- Side of a toy car's cab: it carries the roof and ties the windscreen to the body.
- Datum: frame centre, x along the car, y up.
- Friction pins across the car: body rail at (±12, 0); windscreen at (12, ±8), or at (−12, ±8) on the other side of the car. Free holes along y = −8 are welcome for other builds.
- Roof pins come straight down at x = ±4 from a face at y = 12. Their beads need open space 7 mm below their mouths.
- Pin holes: 4.9 mm, mouths 6.2 × 0.8 mm.
- Room: 8.2 mm thick, y from −12.3 to 12.1.
- A child lifting the car by its roof can pull 13 N on each roof pin before it lets go.
- 60,000 a year.

The roof pins need open space under their sockets, and a cab needs a window, so one opening does both. It is 16.6 × 9.3 mm and leaves a top bar 6.9 mm deep, just short enough for the beads to spring out beneath it.

That bar is the loaded part. Two pins pull 13 N each, 4.3 mm from the window's sides, which gives 56 N mm. Beside a socket about 2.8 mm of the thickness is left, and the stress comes to roughly 3 MPa. ABS carries that easily.

The outline is 31.4 × 23.6 mm and 7.8 mm thick. Four holes run along the bottom and two more up each side, in mirror pattern, so one moulding serves both sides of the car. Shallow pockets between the bottom holes avoid thick spots. The tool parts through the middle of the frame, and one slide forms both roof sockets.

CAD program (build123d, mm):

```python
"""Cab frame. Side of the cab; two holes in its top bar take the roof's pins."""

import math
from functools import cache
from build123d import *

PITCH = 8
BEAM_W = 7.4
BEAM_T = 7.8
HOLE, CBORE, CBORE_H = 4.9, 6.2, 0.8
WEB_W, WEB_H = 5.0, 1.2  # core-outs between the holes of a beam
SOCKET_L = 7.0
DRAFT = 0.6
SLOPE = math.tan(math.radians(DRAFT))
HALF = BEAM_T / 2


def turned(*points):
    """A solid of revolution about z, from (radius, z) corners."""
    with BuildPart() as part:
        with BuildSketch(Plane.XZ):
            with BuildLine():
                Polyline(*points, close=True)
            make_face()
        revolve(axis=Axis.Z)
    return part.part


def drafted(sketch, root, tip, draft=DRAFT):
    """A sketch that is symmetric across y, extruded from the height root to the height tip; it narrows on the way."""
    with BuildPart() as part:
        extrude(sketch, amount=abs(tip - root), taper=draft)
    middle = Axis((0, sketch.bounding_box().center().Y, 0), (1, 0, 0))
    return Pos(0, 0, root) * part.part.rotate(middle, 180 if tip < root else 0)


def both_ways(sketch, half=HALF):
    """The same up and down from the parting line at z = 0."""
    return [drafted(sketch, 0, half), drafted(sketch, 0, -half)]


def rib(x0, x1, y0, y1, root, tip, draft=DRAFT):
    """A drafted block that is full size at the height of its root."""
    with BuildSketch() as plan:
        with Locations(((x0 + x1) / 2, (y0 + y1) / 2)):
            Rectangle(abs(x1 - x0), abs(y1 - y0))
    return drafted(plan.sketch, root, tip, draft)


def post(d, root, tip, draft=DRAFT):
    """A drafted round boss."""
    return turned((0, root), (d / 2, root), (d / 2 - math.tan(math.radians(draft)) * abs(tip - root), tip), (0, tip))


@cache
def pin_hole(half=HALF):
    """Pin hole along z, counterbored at both ends and narrowest in the middle."""
    z = half - CBORE_H
    side = [(HOLE / 2 + SLOPE * z, z), (CBORE / 2 - 0.05, z), (CBORE / 2, half + 0.1), (0, half + 0.1)]
    return turned(*[(r, -h) for r, h in side[::-1]], (HOLE / 2, 0), *side)


@cache
def socket_bore(length=SOCKET_L):
    """Pin hole from a mouth at z = 0 toward +z; the pin's bead springs out behind its end."""
    end = length + 0.3
    return turned((0, -1), (CBORE / 2, -1), (CBORE / 2 - 0.05, CBORE_H), (HOLE / 2 + SLOPE * (end - CBORE_H), CBORE_H), (HOLE / 2, end), (0, end))


@cache
def core_out():
    """The hourglass pockets on both faces of a beam, between a hole at the origin and the next along x."""
    with BuildPart() as part:
        for way in (1, -1):
            add(rib(PITCH / 4, 3 * PITCH / 4, -WEB_W / 2, WEB_W / 2, way * HALF, way * (HALF - WEB_H), 3))
            with Locations((0, 0), (PITCH, 0)):
                add(post(BEAM_W, way * (HALF - WEB_H), way * HALF, 3), mode=Mode.SUBTRACT)
    return part.part


def core_outs(holes):
    return [Pos(x, y) * core_out() for x, y in holes if (x + PITCH, y) in holes]


FRAME_HOLES = [Plane((x, PITCH + HALF, 0), x_dir=(1, 0, 0), z_dir=(0, -1, 0)) for x in (-PITCH / 2, PITCH / 2)]

holes = [(x, -PITCH) for x in (-12, -4, 4, 12)]
with BuildSketch() as plan:
    with Locations((0, 0.1)):
        RectangleRounded(3 * PITCH + BEAM_W, 2 * PITCH + BEAM_W + 0.2, BEAM_W / 2)
with BuildPart() as part:
    add(both_ways(plan.sketch))
    for face in (HALF, -HALF):
        add(rib(-8.3, 8.3, -4.3, PITCH + HALF - SOCKET_L + 0.1, face, 0), mode=Mode.SUBTRACT)
    add(core_outs(holes), mode=Mode.SUBTRACT)
    with Locations(*holes, *[(x, y) for x in (-12, 12) for y in (0, PITCH)]):
        add(pin_hole(), mode=Mode.SUBTRACT)
    with Locations(*FRAME_HOLES):
        add(socket_bore(), mode=Mode.SUBTRACT)

result = part.part
```
